A long lamp in each shoulder of a field robot's hood should show as an even white band. The piece wanted here covers the lamp.

Lengths run rearward from the crease at the band's front end; widths run down from the upper edge of the frame's opening.

- Frame: soft rubber, 2 mm thick; its opening is 459 long and 44 wide, and open at the crease, where another cover begins.
- Hood under it: a window from 20 to 454 long and 5 to 39 wide, with flat painted metal around.
- Lamp: fills the window, level with the metal, and has a flange behind the metal that reaches at least 8 past the window all round; it has an M4 thread at 100 long, 12 down, which should also hold the cover.
- One shape for left and right.
- Sun, rain, washing and knocks from stems.
- 100 a year.

The cover must spread light and survive knocks. Opal polycarbonate does both, where acrylic would crack sooner. Sun yellows it and makes it brittle, so the sheet must be UV-protected on both faces, as either may lie outward. It is routed from 2 mm sheet, so it ends level with the rubber frame and leaves no step for mud; a laser would char and yellow its edges.

The outline is 458.5 x 43.4 mm. That leaves 0.3 mm to the frame on three sides and 0.2 mm at the crease. The lens overlaps the metal by 4.7 mm along its long edges and by nearly 20 mm at the front, enough for bonding tape outside the lit area.

One 4.5 mm hole, 100 mm from the crease, takes an M4 screw into the lamp. The screw holds lamp and lens together through the window, so neither hangs on adhesive alone.

Both faces are plain. Turned over, the same piece fits the other side.

The model, in OpenSCAD:

```openscad
// Light lens. x runs forward from the crease, so the lens lies at negative x; y runs down, with the upper edge of the frame's opening at y = 45.

$fn = 96;

clear_m4 = 4.5;  // clearance hole
sheet = 2;
crease_x = 376;
light_x = -88;
light_band = [40, 94];
bezel_w = 5;
lens_screw = [-100, 57];  // 100 behind the crease, 12 below the opening's upper edge
corner_r = 1;
eps = 0.01;


module light_outline(inset, end) {
    rear = light_x - crease_x + inset;
    top = light_band[0] + inset;
    bottom = light_band[1] - inset;

    hull() {
        for (y = [top + corner_r, bottom - corner_r])
            translate([rear + corner_r, y])
                circle(r = corner_r);
        translate([rear + corner_r, top])
            square([end - rear - corner_r, bottom - top]);
    }
}


module lens() {
    difference() {
        linear_extrude(height = sheet)
            light_outline(bezel_w + 0.3, -0.2);
        translate([lens_screw[0], lens_screw[1], -eps])
            cylinder(d = clear_m4, h = sheet + 2 * eps);
    }
}


lens();
```
